Plastic dispensing tips push onto a Luer cone and can work loose on a moving robot. This nut pulls the tip on and keeps it there, tightened by fingers alone.

Distances run from the hexagon face of the adapter above, toward the tip.
- Adapter: M9 x 0.75 outside thread from 1.2 to 7 mm, then the cone.
- Tip, when tight: flange 7.8 mm across, from 9.2 to 10.2 mm; hub behind it up to 6.73 mm across, as far as 17.2 mm; then a ribbed shank, 5.3 mm across at most.

The tip is dropped through the nut from the adapter's end. Some tips have a wider mouth and ride further up the cone, so leave about 1 mm of extra draw. A sideways knock of 100 N must not harm the nut. We make 1,500 a year.

The bore follows from dropping the tip through. The M9 thread's 8.25 mm core lets the 7.8 mm flange pass; behind it a shoulder narrows to 6.9 mm, which catches the flange yet clears a 6.73 mm hub. The nose hole is 5.6 mm, over the 5.3 mm ribs.

The nut is 18.5 mm long and stops 1.2 mm short of the hexagon, which is the spare draw for wide tips. Its thread is 7.5 mm long with 1.5 mm of tap run-out before the shoulder.

For grip, two bands 4 mm wide stand at 12 mm over an 11 mm body, with 40 straight ridges. I turn the nut from brass rod drawn with those ridges, so the bands are simply left standing and need no knurling. It is then plated. The wall over the thread is 1 mm: a 100 N knock at the nose gives under 30 MPa.

The model, in CadQuery:

```python
"""Tip nut, built nose down from z = 0. When tight, the adapter's hexagon face is at z = 19.7."""

from math import cos, radians, sin, tan
import cadquery as cq

M9F = (9, 0.75, 8.25)
edge = 0.2  # broken edges and seams
drill_angle = 140
run_out = 1.5  # tap drill beyond a full thread
tip_nut_l, tip_nut_d = 18.5, 11
tip_nut_nose_d, tip_nut_cone_l, tip_nut_hole_d = 6.4, 4, 5.6
band_d, band_w, band_zs, band_chamfer = 12, 4, (6.5, 12.5), 0.3
ridge_count, ridge_depth, ridge_land = 40, 0.2, 0.2  # straight knurl
tip_nut_thread_l = 7.5
hub_room_d, hub_room_z = 6.9, 2  # takes the largest hub of ISO 80369-7, 6.73
tip_nut_shoulder = tip_nut_l - tip_nut_thread_l - run_out


def point(d):
    """Length of a drill's point."""
    return d / 2 / tan(radians(drill_angle / 2))


def half_section(*corners):
    """Sketch to revolve about Z, through corners given as (diameter, z)."""
    return cq.Workplane("XZ").polyline([(d / 2, z) for d, z in corners]).close()


def ridged_outline():
    """Section of the straight-knurled rod that the tip nut is turned from."""
    crest, root = band_d / 2, band_d / 2 - ridge_depth
    half_pitch = radians(180 / ridge_count)
    ridge = [(crest, -ridge_land / 2), (crest, ridge_land / 2), (root * cos(half_pitch), root * sin(half_pitch))]
    turns = [2 * half_pitch * k for k in range(ridge_count)]
    return [(x * cos(a) - y * sin(a), x * sin(a) + y * cos(a)) for a in turns for x, y in ridge]


def knurled_band():
    """A length of the knurled rod with chamfered ends."""
    ends, over = band_d - 2 * band_chamfer, band_chamfer + edge
    blank = half_section((0, 0), (ends, 0), (ends + 2 * over, over), (ends + 2 * over, band_w - over),
                         (ends, band_w), (0, band_w)).revolve(360, (0, 0), (0, 1))
    return cq.Workplane("XY").polyline(ridged_outline()).close().extrude(band_w).intersect(blank)


thread_end = tip_nut_l - tip_nut_thread_l
nut = half_section((0, 0), (tip_nut_nose_d, 0), (tip_nut_d, tip_nut_cone_l), (tip_nut_d, tip_nut_l - edge),
                   (tip_nut_d - 2 * edge, tip_nut_l), (0, tip_nut_l)).revolve(360, (0, 0), (0, 1))
for z in band_zs:
    nut = nut.union(knurled_band().translate((0, 0, z)))

# room for the tip's hub, the shoulder that draws its flange onto the cone, and the thread
bore = half_section((0, 0), (tip_nut_hole_d, 0), (tip_nut_hole_d, hub_room_z - point(hub_room_d - tip_nut_hole_d)), (hub_room_d, hub_room_z),
                    (hub_room_d, tip_nut_shoulder), (M9F[2], tip_nut_shoulder), (M9F[2], thread_end), (M9F[0], thread_end),
                    (M9F[0], tip_nut_l - edge), (M9F[0] + 2 * edge, tip_nut_l), (0, tip_nut_l)).revolve(360, (0, 0), (0, 1))

result = nut.cut(bore)
```
